A compact servo forms the elbow of a small arm that works over soil. This part keeps crumbs off the servo, and off the gap behind it when the arm is straight. Datum: the elbow's axis on the servo's middle; x away from the forearm, y to the far side, z up, in mm.

- The servo fills x −24.5 to 9.5, y ±11.5 and z ±10. Its near face has M2 threads at (7.5, ±8) and a turning horn, 16 across.
- The forearm's ears grip its tail up to x −20. They are 26 wide and 20 high.
- Plugs and leads leave by the far face.
- The upper arm's near cheek swings past at y −15. As the elbow folds, the web that joins its cheeks swings round the servo's nose, 14.5 from the axis, and stops under the servo at z −11.1.
- With the arm straight, the gap runs to x 14.5. There the upper arm leaves room above z 9.4, for y ±13.7 and up to x 41.5. At the near edge, y −13.7 to −10.8, it leaves room down to z 5.3 at x 9.5 and 7.3 at x 41.5.
- 150 a year.

Two walls are enough here: a roof against falling crumbs, and a skirt on the near side to hold it. The far side stays open for the plugs.

The roof is 26 wide, level with the forearm's ears, and 2.3 thick. It begins over the ears at x −26.5 and runs to x 39, well past the gap. Its underside at z 10.2 clears the servo by 0.2 and the upper arm by 0.8.

The skirt is 1.5 thick and lies flat on the servo, 2 mm inside the swinging cheek. Two M2 screws hold it at the servo's nose. They need pan heads, 1.6 high, which pass the cheek by 0.4; cap heads, 2 high, would rub. A 17.4 hole leaves 0.7 round the horn. The lower corner at the nose is rounded by 2.5, so it reaches 13.8 from the axis and clears the upper arm's web by 0.7; left square, it would reach 14.6 and strike. Beyond the servo the skirt shrinks to a low rib that stiffens the roof's tail and fits the groove at the upper arm's near edge.

The shape carries no load, and 150 a year don't pay for a mould, so it is printed in PA12 powder with its roof down.

The model, in build123d:

```python
"""Elbow hood. A roof, and a skirt on the near side; the far side stays open for the servo's plugs."""

from build123d import *

CUT = Mode.SUBTRACT
SIDES = (-1, 1)


def both_sides(points):
    return [(x, side * y) for x, y in points for side in SIDES]


CLEAR = {2: 2.2, 2.5: 2.7, 3: 3.4, 4: 4.5}  # clearance holes
COMPACT = dict(length=34, width=20, thick=23, end=9.5, rise=3.5, horn=16, circle=12, screw=2)  # Feetech HLS3915 class
COMPACT_NOSE = both_sides([(7.5, 8)])
COMPACT_BACK = COMPACT["length"] - COMPACT["end"]
HOOD_HALF, HOOD_TOP, HOOD_TAIL, HOOD_SKIRT, HOOD_PLAY = 13, 12.5, 39, 8, 0.7
EARS_FROM = 20
LINK_FLANGE = 2

front, ears, nose, half = -COMPACT_BACK - LINK_FLANGE, 0.2 - EARS_FROM, COMPACT["end"] + 1, COMPACT["width"] / 2 + 0.2
with BuildPart() as hood:
    with BuildSketch(Plane.XZ.offset(HOOD_HALF)) as skirt:
        Polygon((ears, -half), (nose, -half), (nose + 1.5, HOOD_SKIRT - 2), (HOOD_TAIL, HOOD_SKIRT), (HOOD_TAIL, half), (ears, half), align=None)
        fillet(skirt.vertices().sort_by_distance((nose, -half))[0], 2.5)
        Circle(COMPACT["horn"] / 2 + HOOD_PLAY, mode=CUT)
        with Locations(*COMPACT_NOSE):
            Circle(CLEAR[2] / 2 + 0.1, mode=CUT)
    extrude(amount=COMPACT["thick"] / 2 - HOOD_HALF)
    with Locations((front, 0, half)):
        Box(HOOD_TAIL - front, 2 * HOOD_HALF, HOOD_TOP - half, align=(Align.MIN, Align.CENTER, Align.MIN))

result = hood.part
```
